- Job: closes the bottom of a clear, blown polystyrene bottle for laboratory liquids, and is what the bottle stands on.
- Datum: the bench.
- Mate: the bottle's trimmed lower edge, level at 7.5 mm, 110 mm outside and 106 mm inside. The two are joined by a hot plate, all round and airtight, and must centre themselves.
- Load: up to 100 kPa from below when the bottle is evacuated.
- Stability: the standing circle should be at least 100 mm across.
- Room: no higher than 15 mm inside, to save volume.
- Sterile filtrate touches the upper face. 4 to 40 °C, irradiated once.
- Quantity: 500,000 a year.

It must weld to polystyrene, so it is polystyrene, injection moulded. The load is 0.1 x π x 55² = 950 N upward, which presses the weld shut but bends the floor. A flat disc of this 2.7 mm wall, free to turn at its edge, would see about 1.25 x 0.1 x (53 / 2.7)² = 48 MPa, against 40 for the material. So the floor rises as a cone, a ring step and a dome, 10.5 mm high underneath and 13.2 mm inside.

The bottle stands on a narrow ring about 102 mm across. Outside it the wall climbs to a weld shoulder 2.2 mm wide. A lip 1.5 mm high enters the bottle with 0.2 mm of play a side and tapers inward, so the parts find each other.

The gate is under the middle of the dome, 10.5 mm above the bench. From there the melt reaches the rim evenly all round, and the scar stays off the standing ring, the weld shoulder and the face that the filtrate touches.

The model, in FreeCAD:

```python
"""Bottle base."""

import math

import FreeCAD as App
import Part
from FreeCAD import Vector

bottle_wall = 2
base_r, seam_z = 55, 7.5
base_wall, heel_r, foot_r, base_blend = 2.7, 3.5, 50, 3
base_step, dome_h = ((31.5, 7), (35.5, 5)), 10.5  # underside, (r, z)
lip_w, lip_h, lip_play = 1.2, 1.5, 0.2


def corner(before, point, after, radius):
    """Start, middle and end of the arc that rounds a corner between two lines."""
    a = (before - point).normalize()
    b = (after - point).normalize()
    half_angle = a.getAngle(b) / 2
    reach = radius / math.tan(half_angle)
    inward = (a + b).normalize()
    middle = point + inward * (radius / math.sin(half_angle) - radius)
    return point + a * reach, middle, point + b * reach


def dome(edge, after, top):
    """An arc from its crown on the axis out to the edge, and the blend into the line that follows."""
    rise = top - edge.z
    radius = (edge.x ** 2 / rise + rise) / 2
    crown, centre = Vector(0, 0, top), Vector(0, 0, top - radius)

    # the blend's centre lies below the line and inside the dome's circle
    along = (after - edge).normalize()
    below = Vector(along.z, 0, -along.x)
    p = edge + below * base_blend - centre
    p_along = p.dot(along)
    t = -p_along - math.sqrt(p_along ** 2 - p.dot(p) + (radius - base_blend) ** 2)
    blend_centre = centre + p + along * t

    start = centre + (blend_centre - centre).normalize() * radius
    end = blend_centre - below * base_blend
    blend_middle = blend_centre + (start + end - blend_centre * 2).normalize() * base_blend
    dome_middle = centre + (crown + start - centre * 2).normalize() * radius
    return (crown, dome_middle, start), (start, blend_middle, end)


lip_r, lip_z = base_r - bottle_wall - lip_play, seam_z + lip_h
under = [Vector(r, 0, z) for r, z in (*base_step, (foot_r, 0))]
over = [Vector(r + base_wall / 4, 0, z + base_wall) for r, z in base_step]
heel = Vector(base_r - 0.1, 0, 0)
seam = Vector(base_r, 0, seam_z)
lip_top = Vector(lip_r - lip_w, 0, lip_z)
lip_foot = Vector(lip_r - lip_w - 0.2, 0, base_wall)

under_dome, under_blend = dome(under[0], under[1], dome_h)
over_dome, over_blend = dome(over[0], over[1], dome_h + base_wall)

# arcs as three points, sharp corners as one; lines join them
half = [
    under_dome,
    under_blend,
    corner(under[0], under[1], under[2], base_blend),
    corner(under[1], under[2], heel, base_blend),
    corner(under[2], heel, seam, heel_r),
    # the lip centres the body on the shoulder that is welded
    (seam,),
    (Vector(lip_r, 0, seam_z),),
    (Vector(lip_r - 0.4, 0, lip_z),),
    (lip_top,),
    corner(lip_top, lip_foot, over[1], base_wall / 2),
    corner(lip_foot, over[1], over[0], base_blend),
    over_blend[::-1],
    over_dome[::-1],
]

edges = []
for piece, following in zip(half, half[1:] + half[:1]):
    if len(piece) == 3:
        edges.append(Part.Arc(*piece).toShape())
    if not piece[-1].isEqual(following[0], 1e-6):
        edges.append(Part.LineSegment(piece[-1], following[0]).toShape())

base = Part.Face(Part.Wire(edges)).revolve(Vector(0, 0, 0), Vector(0, 0, 1), 360)

result = base
Part.show(result)
```
